A coil spring presses each drive wheel of a robot onto the floor. Both of its ends need locating, and I want one piece that serves top and bottom: 400 a year.

The spring is 34 mm outside, of 3.6 mm wire, so 26.8 mm inside. The two faces that it works between are 58.5 mm apart on the level; at full bump they close to about 44 mm. The lower face tilts by up to 5.4 degrees either way. The spring's force reaches 384 N.

Each face offers one tapped M4 hole on the spring's axis. The lower has 10 mm of thread; the upper is a 4 mm plate, tapped right through. Button-head screws are 2.2 mm high in the head. The wheel throws up dirt and water.

The spring must not walk sideways while one of its faces tilts, so I locate it from inside, where nothing can rub on the coil's outer side. The piece is a 35 mm flange, 2 mm thick, with a 26.2 mm spigot. That leaves 0.6 mm of play in the coil.

The spigot stands 10 mm above the flange, nearly three wires high. Its 2 mm chamfer guides the spring on and gives the coil room as it tilts. At full bump the two spigots and their screw heads take 2 x (12 + 2.2) = 28.4 mm of the 44, so they never meet.

One M4 screw through a 4.5 mm bore holds it. The spring's own force keeps it seated, so the screw only centres it.

It is all round, so it is turned from 6061-T6 bar, drilled and parted off in one grip, then tumbled. Aluminium stands the wet without plating.

CAD program (CadQuery, mm):

```python
"""Spring seat."""

import cadquery as cq

CLEAR = {3: 3.4, 4: 4.5, 5: 5.5, 6: 6.6, 10: 11}  # ISO 273 clearance holes
SPRING_D = 34
SPRING_WIRE = 3.6
SEAT_T = 2
SEAT_H = 12
SEAT_D, SEAT_SPIGOT, SEAT_LEAD = SPRING_D + 1, SPRING_D - 2 * SPRING_WIRE - 0.6, 2

seat = (
    cq.Workplane("XY")
    .circle(SEAT_D / 2)
    .extrude(SEAT_T)
    .union(
        cq.Workplane("XY", origin=(0, 0, SEAT_T))
        .circle(SEAT_SPIGOT / 2)
        .extrude(SEAT_H - SEAT_T)
    )
    .faces(">Z")
    .edges()
    .chamfer(SEAT_LEAD)
    .cut(cq.Workplane("XY").circle(CLEAR[4] / 2).extrude(SEAT_H))
)

result = seat
```
